Two of these connect a pair of AAA cells to the wires of a handheld instrument. One meets a plus pip; the other carries a coil spring for a minus end. A single part for both is wanted.

- Each drops into a slot in a plastic tray: 1 mm wide, 10.7 mm across and 8.3 mm deep. The cell's axis is 5.2 mm above the slot's floor.
- Ribs in front of the slot leave a gap on that axis, at the plus end only 4.2 mm wide, to bar a reversed cell. Their front faces stand 1.96 mm from the slot's back wall.
- The plus pip is at most 3.8 mm across and may be only 0.8 mm high.
- The spring has a 3.4 mm bore, presses with up to 4 N, and will be soldered on.
- A thin wire is soldered on outside the tray, through a 3.6 x 1 mm opening in the slot's floor.
- Damp air. 40,000 a year.

A flat plate would not do. In 0.5 mm strip its face lies 1.46 mm behind the ribs, and a pip of 0.8 mm would never reach it. So I press a button 0.8 mm high into the plate on the cell's axis. Its tip then stands 0.66 mm behind the ribs' faces, where the shortest pip still touches.

The same button serves the minus end: it widens from 1.8 mm at the tip to 3.4 mm at the root, which centres the spring's bore for soldering.

The plate is 10.2 x 8.2 mm, an easy drop into the slot. A tag 3.2 mm wide and 6 mm long goes down through the floor, with a 1.5 mm hole for the wire.

At this number a progressive die is right, and the shallow button draws without tearing in mild steel DC01. Nickel plating keeps the contact clean in damp air and takes solder.

CAD program (OpenSCAD, mm):

```openscad
// Terminal, lying on its back: y runs up from the slot's floor, z toward the cell.
// CELL_Z is the height of the cell's axis over the tray's underside, TRAY_WALL the thickness of the tray's floor.

$fn = 96;

TRAY_WALL = 1.4;
CELL_Z = 6.6;
STRIP = 0.5;
PLATE = [10.2, 8.2];
BUTTON = [1.8, 0.8];

d = BUTTON[0];
high = BUTTON[1];
button_at = [0, CELL_Z - TRAY_WALL, 0];
eps = 0.01;

// A drafted boss or core pin along z, d across at its tip.
module peg(d, tip, root, angle) {
    translate([0, 0, root])
        cylinder(h = tip - root, r1 = d / 2 + (tip - root) * tan(angle), r2 = d / 2);
}

// Rounds the outer and the inner corners of a profile.
module rounded(r) {
    offset(r = -r) offset(delta = r)
        offset(r = r) offset(delta = -r)
            children();
}

module contact_plate() {
    linear_extrude(STRIP)
        rounded(0.3) {
            translate([-PLATE[0] / 2, 0]) square(PLATE);
            // tag
            translate([-3.2 / 2, -6]) square([3.2, 6 + eps]);
        }
}

difference() {
    union() {
        contact_plate();
        translate(button_at) peg(d, STRIP + high, STRIP - eps, 45);
    }
    translate([0, -4.2, -eps]) cylinder(h = STRIP + 2 * eps, r = 0.75);
    translate(button_at) peg(d, high, -eps, 45);
}
```
